This bolt keeps a centrifuge's lid shut. A spring pushes it out; a solenoid draws it back 6 mm. Distances are from the striker's axis, bolt out.

The striker's 8 mm neck stands on an 18 mm head. The nose must reach at least 4 mm over the flat top. A cone below, 20 degrees from vertical, drives it back.

An 8 mm dry bush guides the bolt from 12.5 to 32.5 mm. A stop face with a 10 mm hole lies at 33 mm, then a 22.5 mm bore. At 39.5 mm a switch button must be held 10 mm from the axis, and freed to 8 mm with the bolt back. The 20 mm spring starts at 43 mm. The plunger's 8 mm fork slot, 12 mm deep from there, has a 3 mm pin at 49 mm.

The lid pulls up with 92 N. Expect spills. 300 a year.

I turn the bolt from stainless steel 303, which machines easily and needs no coat against spills. Its shaft is 7.94 mm thick and slides in the 8 mm bush.

The nose starts at 4.5 mm, 0.5 mm off the striker's neck, and reaches 4.5 mm over the ledge. Drawn back 6 mm, it clears the head by 1.5 mm. Its bevel matches the striker's 20 degrees and runs all round, so the bolt works at any turn. The lid's pull acts at most 7.3 mm outside the bush and bends the shaft with 92 x 7.3 / 49 = 14 MPa.

A 15 mm collar meets the stop face at 33 mm. From it a cone rises to 20 mm, which presses the switch only as the bolt comes home. The same 20 mm carries the spring's end.

The 7 mm tail has a 3.4 mm cross hole. With 0.5 mm a side in the fork and 0.2 mm round the pin, a solenoid slightly out of line doesn't jam the bolt.

CAD program (build123d, mm):

```python
"""Lock bolt, drawn upright: z runs along it from the striker's axis, and the distances named X count along z."""

from math import radians, tan
from build123d import *

UP = (0, 0, 1)
RIGHT = (1, 0, 0)
BACK = (0, 1, 0)
CUT = Mode.SUBTRACT
BOLT_D = 8
NOSE_X = 4.5
COLLAR_X = 33
CAM_X = 39.5
BOLT_TAIL = 43
CAM_D = 20
TAIL_D = 7
TAIL_L = 11
LINK_X = 49
LINK_HOLE = 3.4
STRIKER_RAMP = 20


def at(x, y, z, way=UP):
    """A place whose z points along way."""
    return Plane((x, y, z), x_dir=BACK if way[0] else RIGHT, z_dir=way).location


def section(corners, plane=Plane.XZ):
    """A closed sketch; a third number rounds that corner."""
    with BuildSketch(plane) as sketch:
        Polygon(*[c[:2] for c in corners], align=None)
        for c in corners:
            if len(c) == 3:
                fillet(sketch.vertices().sort_by_distance((c[0], c[1], 0))[0], c[2])
    return sketch.sketch


def holes(places, d, base=0, depth=7):
    """Holes at the places of fasteners, in a piece whose origin stands at the height base."""
    with Locations(*[Pos(0, 0, -base) * p for p in places]):
        Cylinder(d / 2, 2 * depth, mode=CUT)


LINK = at(0, 0, LINK_X, RIGHT)
BOLT_LINE = [(BOLT_D / 2 - 2, NOSE_X), (BOLT_D / 2 - 0.03, NOSE_X + 2 * tan(radians(STRIKER_RAMP))), (BOLT_D / 2 - 0.03, COLLAR_X), (CAM_D / 2 - 2.5, COLLAR_X),
             (CAM_D / 2 - 2.5, CAM_X - 4.5), (CAM_D / 2, CAM_X), (CAM_D / 2, BOLT_TAIL), (TAIL_D / 2, BOLT_TAIL), (TAIL_D / 2, BOLT_TAIL + TAIL_L - 0.5), (TAIL_D / 2 - 0.5, BOLT_TAIL + TAIL_L)]

with BuildPart() as part:
    revolve(section([(0, NOSE_X), *BOLT_LINE, (0, BOLT_LINE[-1][1])]), Axis.Z)
    holes([LINK], LINK_HOLE)

result = part.part
```
